A small robot for children draws lines as it drives. This tool goes on the wrist of the longer arm in place of a magnet tool and keeps a felt pen upright. On the short arm the pen would strike the robot's body.

- Pen: 9 to 9.5 mm thick, up to 15 g, with a cap on its upper end that is thicker than 10.5 mm. The nib must follow an uneven floor by the pen's own weight, and the robot's tyres must not lose grip.
- Wrist: a fork with cheeks 9.4 mm apart and a hollow of 5.45 mm radius about the axis. Its pin is 6.35 mm thick. A rubber ring of 1.5 mm cord sits on a 4.25 mm seat in the pin's middle, and needs 1.15 mm of radial room to hold the tool by friction. As the arm is usually set, the axis is about 54 mm above the floor.
- The child sets the tool level and changes it by hand.
- Quantity: 100,000 a year, in dry rooms.

Clamping the pen would let the arm press on the floor and lift the tyres, so this is a guide. The pen slides in it and stands on its nib with its own 15 g.

The bore is 10 mm at its narrowest, which gives the thickest pen 0.5 mm of play. It is 22 mm long, so a 9 mm pen can lean about 3 degrees; that wander in the line is the price of free sliding. Both mouths are flared. The capped end is too thick to drop through.

The tongue is 9.1 mm wide and 10.6 mm round, with a 6.55 mm eye that squeezes the ring to 1.15 mm. The pen's axis is 12.3 mm from the hinge, close in, so a pen that sticks in the bore hangs on the ring with less than 2 N mm. The nib's drag on the floor has the hinge's height as its lever: half the pen's weight, 0.07 N, at 54 mm makes about 4 N mm. That is less than the ring has to hold anyway, as the magnet tool's 9 g magnet, 52 mm out, makes 4.6 N mm.

It is moulded in ABS, with a wall of 1.4 mm at the parting plane. From there the bore widens both ways for draft, so the wall thins towards the mouths. The eye is cored from the side.

CAD program (CadQuery, mm):

```python
"""Pen holder. A guide in which the pen slides freely: it stands on its nib by its own weight and follows the floor, and its cap keeps it from falling through"""

import math
import cadquery as cq

DRAFT = math.tan(math.radians(0.75))  # skins
RIB_DRAFT = math.tan(math.radians(0.6))  # ribs, posts and bores
PLAY = 0.15  # between mouldings that slide or lie together
RING_STRETCH = 0.25
RING_ROOM = 1.15
WRIST = dict(d=10.6, ring=4, gap=9.4)
BELLOWS_PITCH = 1.5
TOOL_SECTION = (7.7, 8.8)
TOOL_ROOT_L = 5.6
PEN_BORE = 10
PEN_GUIDE_L = 22
PEN_WALL = 1.4


def ring_seat(ring):
    """The radius that a friction ring of this bore is stretched onto."""
    return (ring + RING_STRETCH) / 2


def ring_eye(ring):
    """The radius that it rubs in."""
    return ring_seat(ring) + RING_ROOM


def link_section(size, start=0, inset=0):
    """Crowned: highest in the middle of its width."""
    slant = math.hypot(1, 0.035)
    x, z = size[0] / 2 - inset, size[1] / 2 - inset * slant
    bend = 0.52 * x  # where the rounding of the corners begins
    top = z - bend * 0.035
    side = z - x * 0.035 - 0.48 * x * slant
    return (
        cq.Workplane("XZ")
        .workplane(offset=start)
        .moveTo(0, -z)
        .lineTo(bend, -top)
        .tangentArcPoint((x, -side), relative=False)
        .lineTo(x, side)
        .tangentArcPoint((bend, top), relative=False)
        .lineTo(0, z)
        .lineTo(-bend, top)
        .tangentArcPoint((-x, side), relative=False)
        .lineTo(-x, -side)
        .tangentArcPoint((-bend, -top), relative=False)
        .close()
    )


def bellows(size, middle, pitch=BELLOWS_PITCH):
    half = 0.49 * pitch
    rows = ((-half, 0.1), (0, -0.65), (half, 0.1))
    return cq.Workplane(obj=cq.Solid.makeLoft([link_section(size, middle + d, inset).val() for d, inset in rows]))


def barrel(joint, width):
    r, x = joint["d"] / 2, width / 2
    end = r - x * DRAFT
    return (
        cq.Workplane("XY")
        .polyline([(-x, 0), (-x, end), (0, r), (x, end), (x, 0)])
        .close()
        .revolve(360, (0, 0, 0), (1, 0, 0))
        .faces("<X or >X")
        .edges()
        .fillet(0.3)
    )


def tongue_eye(joint):
    """The eye that the pin's ring rubs in."""
    x, eye = joint["gap"] / 2 - PLAY, ring_eye(joint["ring"])
    half = [(0.5 - x, eye + 0.03), (-x, eye + 0.3), (-x, 0)]
    return (
        cq.Workplane("XY")
        .polyline([*half[::-1], (0, eye - 0.01), *((-u, v) for u, v in half)])
        .close()
        .revolve(360, (0, 0, 0), (1, 0, 0))
    )


def tool_root():
    """The tongue that every tool has; all of it lies between the fork's cheeks."""
    return (
        link_section(TOOL_SECTION)
        .extrude(TOOL_ROOT_L)
        .union(bellows(TOOL_SECTION, 4.9))
        .union(barrel(WRIST, WRIST["gap"] - 2 * PLAY))
        .cut(tongue_eye(WRIST))
    )


r, low = PEN_BORE / 2, -WRIST["d"] / 2
high = low + PEN_GUIDE_L


def bore_at(z):
    return r + abs(z) * RIB_DRAFT


def skin_at(z):
    return r + PEN_WALL - abs(z) * RIB_DRAFT


back, front = -TOOL_ROOT_L - PEN_WALL - 1, 0.4 - TOOL_ROOT_L
web = (
    cq.Workplane("XY")
    .center(0, (back + front) / 2)
    .rect(6, front - back)
    .extrude(TOOL_SECTION[1] / 2 - 0.3, both=True, taper=math.degrees(math.atan(RIB_DRAFT)))
)

pen_axis = (0, -TOOL_ROOT_L - 0.3 - PEN_WALL - r, 0)
guide = (
    cq.Workplane("XZ", origin=pen_axis)
    .polyline([(0, low), (skin_at(low), low), (skin_at(0), 0), (skin_at(high), high), (0, high)])
    .close()
    .revolve(360, (0, 0, 0), (0, 1, 0))
)
bore = (
    cq.Workplane("XZ", origin=pen_axis)
    .polyline(
        [
            (0, low),
            (bore_at(low) + 0.35, low),
            (bore_at(low), low + 0.6),
            (r, 0),
            (bore_at(high), high - 0.6),
            (bore_at(high) + 0.35, high),
            (0, high),
        ]
    )
    .close()
    .revolve(360, (0, 0, 0), (0, 1, 0))
)

result = tool_root().union(web).union(guide).cut(bore)
```
